A survey drone's body is two flat plates, 36 mm apart. At the nose the gap must be closed against dust and splashes; the wall carries no flight load.

- Positions from the body's centre, x aft, y right, in mm.
- The plates' front edge lies at x = -203 and runs to y = ±40, with corners rounded to 8. From there the flanks run to (-124.5, ±99).
- On each side the gap ends at an arm block, 40 wide, centred on the 45° line from the centre and starting 148 out.
- Hexagon spacers, 5.5 across flats, stand at (-195, ±30) and (-155, ±66).
- It goes in from above before the upper plate, and should need no screws of its own.
- 50 a year.

With 50 a year and no load to carry, printed nylon is enough, and it needs no mould for the bent shape. The wall is one 2 mm band that follows the plates' edge, set 0.5 mm inside it.

The spacers already stand close behind the wall, so they hold it. At each of the four, one eye at the bottom and one at the top slip over the hexagon. The bore is 7 mm, against 6.35 mm across the spacer's corners. Each eye is 13 mm across and 5 mm high; two short eyes guide the wall as well as a full-height sleeve and use less powder.

The wall is 35.7 mm high, so it cannot keep the plates from seating on their spacers. Its ends stop 0.3 mm short of the arm blocks for the same reason: printed faces vary, and the metal parts must set the frame's shape.

The part in CadQuery (millimetres):

```python
"""Nose wall."""

import cadquery as cq

GAP = 36  # between the plates
NOSE_X, TAIL_X, SIDE_Y = -203, 235, 126
HULL = [(NOSE_X, 40), (-124.5, 99), (-98, SIDE_Y), (101, SIDE_Y), (TAIL_X, 43)]  # right half
HULL_R = 8
WALL, WALL_INSET, WALL_PLAY = 2, 0.5, 0.3
EYE_BORE = 7
EYE_R = 6.5
EYE_HIGH = 5
END_SPACERS = [(x, j * y) for x, y in [(-195, 30), (-155, 66), (176, 70), (227, 32)] for j in (1, -1)]
ROOT_IN = 148
ROOT_WIDE = 40
PRINT_PLAY = 0.3


def hull_block(inset, high):
    return (
        cq.Workplane("XY")
        .polyline([(x, -y) for x, y in HULL] + HULL[::-1])
        .close()
        .offset2D(-inset, "intersection")
        .extrude(high)
        .edges("|Z")
        .edges("<X or >X")
        .fillet(HULL_R - inset)
    )


def nose_wall():
    """The stretch of wall between two arm roots, with an eye above and below round each spacer that stands by it."""
    high = GAP - PRINT_PLAY
    roots = (
        cq.Workplane("XY")
        .polarArray(ROOT_IN, 45, 360, 4)
        .rect(2 * ROOT_WIDE, ROOT_WIDE + 2 * WALL_PLAY)
        .extrude(high)
    )
    band = hull_block(WALL_INSET, high).cut(hull_block(WALL_INSET + WALL, high)).cut(roots)
    wall = cq.Workplane(obj=band.solids("<X").val())

    eyes = [(x, y) for x, y in END_SPACERS if x < 0]
    for z in (0, high - EYE_HIGH):
        wall = wall.union(
            cq.Workplane("XY", origin=(0, 0, z)).pushPoints(eyes).circle(EYE_R).extrude(EYE_HIGH)
        )
    return wall.cut(cq.Workplane("XY").pushPoints(eyes).circle(EYE_BORE / 2).extrude(high))


result = nose_wall()
```
